The battery of a small quadcopter is strapped against the underside of its bottom plate and must neither slide nor touch metal. Take the centre of that underside as datum, with y forward. The plate is 1.0 mm thick. Two of its cross-bars have their outer edges at y = ±9.7 mm, and the openings beyond them are 14.8 mm wide and 5.3 mm long. Nut flanges stand 1.0 mm below the plate, 18 mm from the centre, where the pack would touch them. A circuit board hangs 3.9 mm above the plate, with a USB socket on its underside. The strap presses the pack up with as much as 26 N. The part must go on and come off by hand. Production is 300 a year, for outdoor use.

Grip and a hand fit both call for rubber, so the pad is printed in elastic polyurethane resin, 90 Shore A, on the face that grips the pack.

It is 1.8 mm thick, which keeps the pack 0.8 mm clear of the nut flanges. The 13.6 x 20.6 mm face spreads 26 N to about 0.09 MPa, so it hardly sinks.

The ends turn up round the outer edges of the two cross-bars, with a 0.1 mm gap, and hook over them by 0.7 mm. A sloped nose lets each hook be pushed on from below. The hooks end 1.0 mm above the plate, well under the board. At 13.6 mm the pad enters the 14.8 mm openings with 0.6 mm to spare on each side. Above the plate the hooks narrow to 11 mm, to clear the USB socket.

The part in CadQuery (millimetres):

```python
"""Battery pad. It hooks round the outer bridges. x along the craft, y up from the plate's underside, z across."""

import cadquery as cq

PLATE = 1.0
BRIDGE_END = 9.7
PAD_W, PAD_L, PAD_H = 13.6, 21.6, 1.8
PAD_HOOK, PAD_HOOK_H, PAD_HOOK_W, PAD_GAP = 0.8, 0.9, 11.0, 0.1  # narrower than the pad, to clear the USB socket

inner, catch = BRIDGE_END + PAD_GAP, PLATE + PAD_GAP
half = [(PAD_L / 2 - 0.5, -PAD_H), (PAD_L / 2, 0.5 - PAD_H), (PAD_L / 2, catch + PAD_HOOK_H), (inner, catch + PAD_HOOK_H), (inner - PAD_HOOK, catch + 0.45), (inner - PAD_HOOK, catch), (inner, catch), (inner, 0)]
pad = cq.Workplane("XY").polyline(half + [(-x, y) for x, y in half[::-1]]).close().extrude(PAD_W / 2, both=True)
for side in (-1, 1):
    pad = pad.cut(
        cq.Workplane("XY")
        .box(PAD_L, 3 * PLATE, PAD_W, centered=(True, False, True))
        .translate((0, PLATE, side * (PAD_HOOK_W + PAD_W) / 2))
    )

result = pad
```
